Inside a micrometer, a light spring must keep a sliding tube drawn back on the spindle's shoulder, so that reversing the spindle gives no lost motion. The part wanted is fixed to the spindle's nose and holds that spring. From the nose's face, which has an M3 x 0.5 thread 5.8 mm deep: the tube's end, 4.8 mm in bore, is at 0.3 mm, and on it lies a loose bronze collar 0.6 mm thick, 4 mm in bore and 6.2 mm outside. The spring is 5.8 mm outside, of 0.4 mm wire; it needs 2.9 mm of room and must never be pressed below 2.4 mm. A cap of 6.5 mm bore has its floor at 4.7 mm. If the jaws are forced shut, about 490 N pulls on this part, and the spring must not carry it. It is fitted from the front.

The 490 N needs a solid path past the spring, so this is a screw with two steps. A 3.85 mm post seats on the nose and carries the collar. At 1.3 mm a 4.8 mm shoulder begins, 0.4 mm from the collar. It guides the spring from inside and lands on the collar with the spring at 2.5 mm. The bearing ring from 4 to 4.8 mm then sees 490 / 5.5 = 89 MPa. The tube's bore is as wide as the shoulder, so the pull also shears the collar between them, with 490 / (3.14 x 4.8 x 0.6) = 54 MPa, which bronze bears.

The 6 mm head begins at 3.8 mm, which gives the spring its 2.9 mm, and ends at 4.4 mm, 0.3 mm from the cap.

Tightened to 0.5 N m, the M3 thread clamps with about 0.5 / (0.2 x 0.003) = 830 N, more than the pull. Forcing the jaws shut drags the shoulder the way that loosens the screw, so its thread is cleaned of oil and fitted with thread lock. It is turned from 11SMnPb30 with seat, shoulder and head in one chucking, then oiled. A broached 2 mm hexagon socket drives it, with a drilled pilot below for chips.

CAD program (CadQuery, mm):

```python
"""Thrust screw. Its post seats on the spindle's nose and carries the collar; its shoulder guides the spring and stops the collar."""

import cadquery as cq

LOOSE = 0.15
EDGE, SMALL_EDGE = 0.3, 0.15
M3 = 3
RELIEF_W, UNDERCUT = 1.5, 0.8  # reliefs before shoulders
POINT = 0.18  # length of a drill's point, in diameters
NOSE_SINK = 0.3
COLLAR_BORE = 4
COLLAR_T = 0.6
THRUST_SCREW_L = 5
THRUST_HEAD_D = 6
THRUST_HEAD_T = 0.6
STOP_D, STOP_GAP = 4.8, 0.4  # when the jaws have met, the thrust screw's shoulder stops on the collar, before the spring is solid
SOCKET_AF, SOCKET_L, SOCKET_PILOT, SOCKET_HOLE = 2, 1.5, 2.05, 2
THRUST_L = 2.9
STOP_X, THRUST_SEAT = NOSE_SINK + COLLAR_T + STOP_GAP, NOSE_SINK + COLLAR_T + THRUST_L
THRUST_END, THRUST_POST_D = THRUST_SEAT + THRUST_HEAD_T, COLLAR_BORE - LOOSE


def section(*points):
    return cq.Workplane("XY").polyline([(x, d / 2) for x, d in points]).close()


def start(x, d, edge=EDGE):
    """A diameter that begins at x with a chamfer."""
    return [(x, d - 2 * edge), (x + edge, d)]


def end(x, d, edge=EDGE):
    """A diameter that ends at x with a chamfer."""
    return [(x - edge, d), (x, d - 2 * edge)]


def step(x, *diameters):
    return [(x, d) for d in diameters]


THRUST_STEPS = [(0, THRUST_POST_D), *step(STOP_X, THRUST_POST_D, STOP_D), *step(THRUST_SEAT, STOP_D, THRUST_HEAD_D)]

floor = THRUST_END - SOCKET_HOLE
screw = section(
    (-THRUST_SCREW_L, 0), *start(-THRUST_SCREW_L, M3), *step(-RELIEF_W, M3, M3 - UNDERCUT), (0, M3 - UNDERCUT), *THRUST_STEPS,
    *end(THRUST_END, THRUST_HEAD_D, SMALL_EDGE), (THRUST_END, SOCKET_PILOT), (floor, SOCKET_PILOT), (floor - POINT * SOCKET_PILOT, 0),
).revolve(360, (0, 0, 0), (1, 0, 0))

socket = (
    cq.Workplane("YZ", origin=(THRUST_END, 0, 0))
    .polygon(6, SOCKET_AF, circumscribed=True)
    .extrude(-SOCKET_L)
    .rotate((0, 0, 0), (1, 0, 0), 30)
)

result = screw.cut(socket)
```
